Background: a motor shaft turns an oval that bends two thin ball bearings inside a 50:1 reducer. The oval piece is wanted, 1,000 a year.

- Shaft: plain, 3 mm, entering from the rear. Its own bearings hold it along the axis. Peak torque 9.6 mN·m, 2,000 rpm.
- Two inner races, made round with a 6.1 mm bore, 1.2 mm wide and 0.1 mm thick under the ball groove. From the reducer's rear face they lie from 0.3 to 1.5 mm and from 5.5 to 6.7 mm. Ball rows run over their middles.
- Both races must be sprung by 0.085 mm, out at the long axis and in at the short one, with their long axes in line. They must turn with this piece.
- Both races are already in place, inside a toothed tube, when this piece goes in from the rear.
- Between the races run plastic cages with a 6.5 mm bore.
- The reducer is 7.0 mm thick.

Both long axes must agree, so one oval runs through both races. It measures 6.27 by 5.93 mm: the races' bore, the 0.085 mm wave and 0.002 mm of interference. The oval does not key the races: a thin round race can flex and let it turn inside. Friction holds them, and the light fit gives enough. 0.002 mm on 6.1 mm stretches a race to 69 MPa. The front race has 0.9 mm of its width on the full oval; with a 0.1 mm wall that is 0.09 mm², or 6.2 N of hoop tension. It presses on the oval with 2π × 6.2 = 39 N, and at a friction of 0.1 holds 3.9 N × 3.05 mm = 12 mN·m, more than the whole peak torque of 9.6 mN·m. The oval clears the cages by 0.11 mm at the long axis.

Nothing rolls on the surface, so 42CrMo4 in its hardened and tempered state is hard enough. The blank is turned; bore and oval are then finished in one holding, so that both lobes stand equally far out.

The front end tapers at 30° over 0.3 mm. Its long axis starts at 5.93 mm, enters a round 6.1 mm race freely and springs it open. The front race overhangs this taper by 0.3 mm, but its balls run over the full oval. A rear flange, 6.6 by 0.2 mm, stops the rear race.

The 3 mm bore is 6.6 mm long. A bonded shaft sees only 6.4 N / 59 mm² = 0.11 MPa.

The part in CadQuery (millimetres):

```python
"""Cam. The input: one oval through both bearings, with a tapered nose in front and a flange to stop on behind.

z points to the reducer's front; z = 0 is the flange's front face, 0.3 mm in front of the reducer's rear face.
"""

from math import radians, tan
import cadquery as cq

THICKNESS = 7.0
SEAM_EDGE = 0.05
LEAD_IN = 0.3
MODULE = 0.085
WAVE = MODULE  # how far the oval stands out at its long axis
SHAFT_D = 3.0  # ISO 286 H7, for a 3 mm motor shaft, pressed or bonded
SHAFT_EDGE = 0.17
CAM_D = 6.1
CAM_Z = 0.3
CAM_L = THICKNESS - 2 * CAM_Z  # of the oval
CAM_NOSE = 30  # degrees: the lead-in that springs the round bearings to the oval
FLANGE_D = 6.6  # behind the rear inner race
FLANGE_W = 0.2
RACE_PRESS = 0.002  # of the inner races, paired with the cam by gauge; light, but its friction is what makes them turn with the cam

seat = CAM_D + RACE_PRESS
nose = seat - 2 * LEAD_IN * tan(radians(CAM_NOSE))

oval = (
    cq.Workplane("XY")
    .ellipse(seat / 2 + WAVE, seat / 2 - WAVE)
    .workplane(offset=CAM_L - LEAD_IN)
    .ellipse(seat / 2 + WAVE, seat / 2 - WAVE)
    .workplane(offset=LEAD_IN)
    .ellipse(nose / 2 + WAVE, nose / 2 - WAVE)
    .loft(ruled=True)
)
flange = cq.Workplane("XY").circle(FLANGE_D / 2).extrude(-FLANGE_W).faces("<Z").edges().chamfer(SEAM_EDGE)

cam = oval.union(flange).cut(cq.Workplane("XY", origin=(0, 0, -1)).circle(SHAFT_D / 2).extrude(CAM_L + 2))
cam = cam.edges("%CIRCLE").filter(lambda e: e.radius() < CAM_D / 3).chamfer(SHAFT_EDGE)

result = cam
```
